Below the side plate of a tracked cleaning robot, the carriers of its rocking roller pairs are open to knocks and to feet. A guard has to close that gap. X runs along the robot from the track's middle, Z up from the glass; mm.

- Side plate: its lower edge is at z 70, in the same plane as the guard.
- Carriers: M5 threads, 16 deep, at x ±95 and ±115, z 63. The screws are 16 long under the head.
- Roller pairs: pivots at x ±105, z 42. Roller axles sit 43 either side of each pivot, at z 25.6, and rock ±15°. Their M6 nuts and the one on each pivot, all 11.6 over the corners, stand out through the guard's plane.
- A 4 mm service rod is pushed in at x ±147, z 63.
- Steps of 10 mm pass underneath.
- Hands meet the edges. 400 a year.

The guard carries no working load, but it gets kicked and scraped, so it is a flat 4 mm plate of 6061. The 16 mm screws then reach 12 mm into the carriers. Laser cutting gives the whole outline without tooling, and a chamfer mill breaks the edges that hands meet. The laser leaves them sharp enough to cut a hand, so a 0.3 mm chamfer runs round the outline on both faces.

Its top edge lies at z 69.4, which leaves 0.6 mm to the side plate. The hem at z 35 passes well over a 10 mm step.

The nuts decide the rest. At full swing a roller's nut rises to about z 43 and reaches 52 mm from the pivot. Each pair therefore gets an arch 114 mm wide at the hem, which clears the nuts by at least 4 mm. Over the pivot it rises to z 55 and still leaves 5 mm of metal below the screw holes.

Holes of 4.5 mm at ±147 admit the rod. There is only this one pair: any other hole of that size would serve nothing and invite the rod into the wrong place.

CAD program (build123d, mm):

```python
"""Skirt, drawn flat: Y here is the brief's Z, up from the glass, and Z here is the plate's thickness."""

from build123d import *

BOTH = (-1, 1)
CLEAR = {3: 3.4, 4: 4.5, 5: 5.5, 6: 6.6, 8: 9, 10: 11}
PLATE = 4
SIDE_BOTTOM = 70
BOGIE_X = 105
CARRIER_UNDER = 57
CARRIER_TOP = 69
CARRIER_PORT = 10
CARRIER_Z = (CARRIER_UNDER + CARRIER_TOP) / 2
SKIRT_X, SKIRT_HEM, PARK_X = 178, 35, 147
PARK_HOLE = 4.5
EDGE_BREAK = 0.3  # round the outline, on both faces


def outline(*points):
    """A polygon; a third number rounds that corner."""
    with BuildSketch() as sketch:
        Polygon(*[p[:2] for p in points], align=None)
        for x, y, radius in (p for p in points if len(p) > 2):
            fillet(sketch.vertices().sort_by_distance((x, y, 0))[0], radius)
    return sketch.sketch


def mirrored(*half):
    """The points of an outline that is symmetric about x = 0."""
    return [*half, *[(-p[0], *p[1:]) for p in reversed(half)]]


def cut_round(d, *points):
    with Locations(*points):
        Circle(d / 2, mode=Mode.SUBTRACT)


CARRIER_SCREWS = [(k * BOGIE_X + i * CARRIER_PORT, CARRIER_Z) for k in BOTH for i in BOTH]

arch = [(57, SKIRT_HEM, 2), (53, 49, 6), (22, 51, 8), (12, 55, 6)]
with BuildPart() as skirt:
    with BuildSketch():
        arches = [(BOGIE_X + x, *rest) for x, *rest in mirrored(*arch)]
        add(outline(*mirrored((SKIRT_X, SIDE_BOTTOM - 0.6, 1), (SKIRT_X - 4, SKIRT_HEM, 3), *arches)))
        cut_round(CLEAR[5], *CARRIER_SCREWS)
        cut_round(PARK_HOLE, *[(k * PARK_X, CARRIER_Z) for k in BOTH])
    extrude(amount=PLATE)
    chamfer([edge for face in skirt.faces().filter_by(Axis.Z) for edge in face.outer_wire().edges()], EDGE_BREAK)

result = skirt.part
```
